Link between the fourth and fifth joint of a robot arm.

- Datum: elbow axis at z = 0, with z along the fourth joint's axis.
- Root, at z = 89, y = 0: fits over a disc 118 mm across, 13 mm deep. The disc has 20 radial M4 threads, 15° apart with none on the x and y axes, and a 6 mm radial dowel on its +y side, all 6.5 mm in. A rubber band grips 129 mm outside it.
- End, at z = 644, y = 193: takes a spigot 70 mm across and 28 long, with eight radial M5 threads 14 mm in, the first 22.5° from x, and a 6 mm dowel 7 mm in on its +x side. The spigot is bonded in with structural epoxy, which fills the play. Two half covers are screwed on there, each by an M3 screw 10 mm in, at +y and -y.
- The wrist sweeps 125 mm round an axis at z = 734, between y = -52 and 110.
- Cables with plugs run through it, with a loop of spare length.
- Load: up to 480 N m of bending. Mass counts at this distance.
- IP54; 400 a year.

The two ends are 193 mm out of line, so a straight tube would need an angled bracket at each end. One hollow casting does it all: an S in A356, sand cast round a single core that is held through both open ends.

It tapers from 132 to 84 mm, as the bending falls towards the wrist. The wall is 5 mm, and about 4 measured square to the skin where the S is steepest. Even with the full 480 N m there, stress stays under 25 MPa. The curve is complete before the wrist's sweep begins, so the wrist turns beside it.

Both ends are milled. The root is a socket over the disc, with countersunk radial screws under the band. The end is bored to 70 mm, which leaves a 7 mm wall for the M5 screws. An open slot at each end drops over its dowel and sets the angle. The hollow takes the cable loop.

CAD program (FreeCAD, mm):

```python
"""Forearm."""

import FreeCAD as App
import Part
from FreeCAD import Vector

FOREARM = 734
FOREARM_SWING = 193  # of the forearm's end beside J4
J4_GAP = 88
GAP = 1  # between two links
KEY_D = 6
KEY_PLAY = 0.03
LEAD_IN = 0.5
CLEAR = {2.5: 2.9, 3: 3.4, 4: 4.5, 5: 5.5, 6: 6.6, 8: 9, 10: 11, 12: 13.5, 16: 17.5}  # ISO 273
SUNK = 0.4  # countersunk heads under a round face

SENSOR_D, SENSOR_T = 118, 14  # torque sensor
RIM_SCREWS = (4, 20)  # thread, count
BAND_D = 132
BAND_T = 1.5
RIM_Z = -(SENSOR_T + GAP) / 2

SOCKET_LEDGE = (4, 6)
FOREARM_SPIGOT = (70, 50, 28, 5, 8)  # diameter, bore, length, thread, count
SPIGOT_KEY_Z = 7  # from the neck
NECK_X = 90
COLLAR_SCREW_Z = 10
FOREARM_ROWS = ((J4_GAP + GAP, 0, 66, 66), (112, 0, 65, 65), (160, 1, 61, 62), (225, 13, 55, 56), (295, 44, 51, 52), (360, 91, 48, 50),
                (430, 139, 45, 47), (500, 175, 43, 44), (560, 190, 42, 42), (600, FOREARM_SWING, 42, 42), (622, FOREARM_SWING, 42, 42),
                (FOREARM - NECK_X, FOREARM_SWING, 42, 42))
FOREARM_WALL, FOREARM_THROAT = 5, (64, 44)  # the throat's bore and length

X, Y, Z = Vector(1, 0, 0), Vector(0, 1, 0), Vector(0, 0, 1)


def revolved(points):
    """A half section of (radius, z) corners, revolved about z."""
    corners = [Vector(r, 0, z) for r, z in points]
    return Part.Face(Part.makePolygon(corners + corners[:1])).revolve(Vector(), Z, 360)


def placed(shape, place):
    return shape.transformed(place.toMatrix())


def radial(d, count, z, start=None):
    """Places round a cylinder; their z points outward."""
    start = 180 / count if start is None else start
    out = App.Placement(Vector(d / 2, 0, z), App.Rotation(Y, 90))
    return [App.Placement(Vector(), App.Rotation(Z, start + 360 * k / count)) * out for k in range(count)]


def rim_places(d, z):
    """The screws round a torque sensor, in four groups between its spokes."""
    n = RIM_SCREWS[1] // 4
    return [p for k in range(n) for p in radial(d, 4, z, 15 + 60 * k / (n - 1))]


def tapped_through(places, m, depth):
    """Threads are drawn at their major diameter."""
    tool = revolved([(0, 1), (m / 2, 1), (m / 2, -depth - 0.3), (0, -depth - 0.3)])
    return [placed(tool, p) for p in places]


def countersunk(places, m, depth):
    r, sink, over = CLEAR[m] / 2, round(2.24 * m + 2 * SUNK, 1), 1
    tool = revolved([(0, over), (sink / 2 + over, over), (r, r - sink / 2), (r, -depth - 0.3), (0, -depth - 0.3)])
    return [placed(tool, p) for p in places]


def forearm_body(inset=0):
    """The S-shaped forearm, or the room so far under its skin."""
    wires = []
    for z, y, half_x, half_y in FOREARM_ROWS:
        ellipse = Part.Ellipse(Vector(), half_y - inset, half_x - inset).toShape()
        ellipse.Placement = App.Placement(Vector(0, y, z), App.Rotation(Z, 90))
        wires.append(Part.Wire([ellipse]))
    return Part.makeLoft(wires, True, False, False, 8)


def socket_outlines():
    """What is cut from a link's end (z = 0, pointing out) for a torque sensor and for the gap band."""
    r, depth, band = SENSOR_D / 2, SENSOR_T - GAP, BAND_D / 2 - BAND_T
    return ([(0, 1), (r + LEAD_IN + 1, 1), (r, -LEAD_IN), (r, -depth), (0, -depth)], [(band, 1), (band + 20, 1), (band + 20, -depth), (band, -depth)])


def socket_holes(end):
    band = BAND_D - 2 * BAND_T
    return countersunk([end * p for p in rim_places(band, RIM_Z + GAP)], RIM_SCREWS[0], (band - SENSOR_D) / 2 + 0.5)


def key_slot_depth(z):
    return z + KEY_D / 2 + 0.5


def key_slot(end, bore, d, z):
    """An open slot through a wall, on the x side of a link's end, for a dowel that lies z inside it."""
    length, width, depth = (d - bore) / 2 + 2, KEY_D + KEY_PLAY, key_slot_depth(z)
    slot = Part.makeBox(length, width, 2 * depth, Vector((bore + d) / 4 - length / 2, -width / 2, -depth))
    return placed(slot, end)


def cut_socket(part, end):
    for outline in socket_outlines():
        part = part.cut(placed(revolved(outline), end))
    part = part.cut(socket_holes(end))
    return part.cut(key_slot(end, SENSOR_D, BAND_D - 2 * BAND_T, -RIM_Z - GAP))


FOREARM_ROOT = App.Placement(Vector(0, 0, FOREARM_ROWS[0][0]), App.Rotation(X + Y, 180))  # x along y, z down
FOREARM_END = App.Placement(Vector(0, FOREARM_SWING, FOREARM_ROWS[-1][0]), App.Rotation())


def sleeve_holes(end, d, spigot, wall):
    """In a tube's end (z = 0, pointing out): the screws into the spigot, and those of the two collar halves."""
    _, _, length, m, count = spigot
    return (countersunk([end * p for p in radial(d, count, -length / 2)], m, wall + 0.5)
            + tapped_through([end * p for p in radial(d, 2, -COLLAR_SCREW_Z, 90)], 3, wall + 0.5))


def sleeve_outline(spigot):
    r, depth = spigot[0] / 2, spigot[2] + 2
    return [(0, 1), (r + LEAD_IN + 1, 1), (r, -LEAD_IN), (r, -depth), (0, -depth)]


def forearm_sleeve_holes():
    d = 2 * FOREARM_ROWS[-1][2]
    return sleeve_holes(FOREARM_END, d, FOREARM_SPIGOT, (d - FOREARM_SPIGOT[0]) / 2)


def forearm_room():
    root, throat = SENSOR_T - GAP + SOCKET_LEDGE[1], FOREARM_THROAT
    low, high = FOREARM_ROWS[0][0] + root, FOREARM_ROWS[-1][0] - throat[1]
    room = forearm_body(FOREARM_WALL).common(Part.makeBox(600, 600, high - low, Vector(-300, -300, low)))
    for end, bore, depth in ((FOREARM_ROOT, SENSOR_D - 2 * SOCKET_LEDGE[0], root), (FOREARM_END, *throat)):
        room = room.fuse(placed(Part.makeCylinder(bore / 2, depth + 10, Vector(0, 0, -depth - 1)), end))
    return room


part = forearm_body().cut(forearm_room())
part = cut_socket(part, FOREARM_ROOT)
part = part.cut(placed(revolved(sleeve_outline(FOREARM_SPIGOT)), FOREARM_END))
part = part.cut(forearm_sleeve_holes())
part = part.cut(key_slot(FOREARM_END, FOREARM_SPIGOT[0], 2 * FOREARM_ROWS[-1][2], SPIGOT_KEY_Z))

result = part
Part.show(result)
```
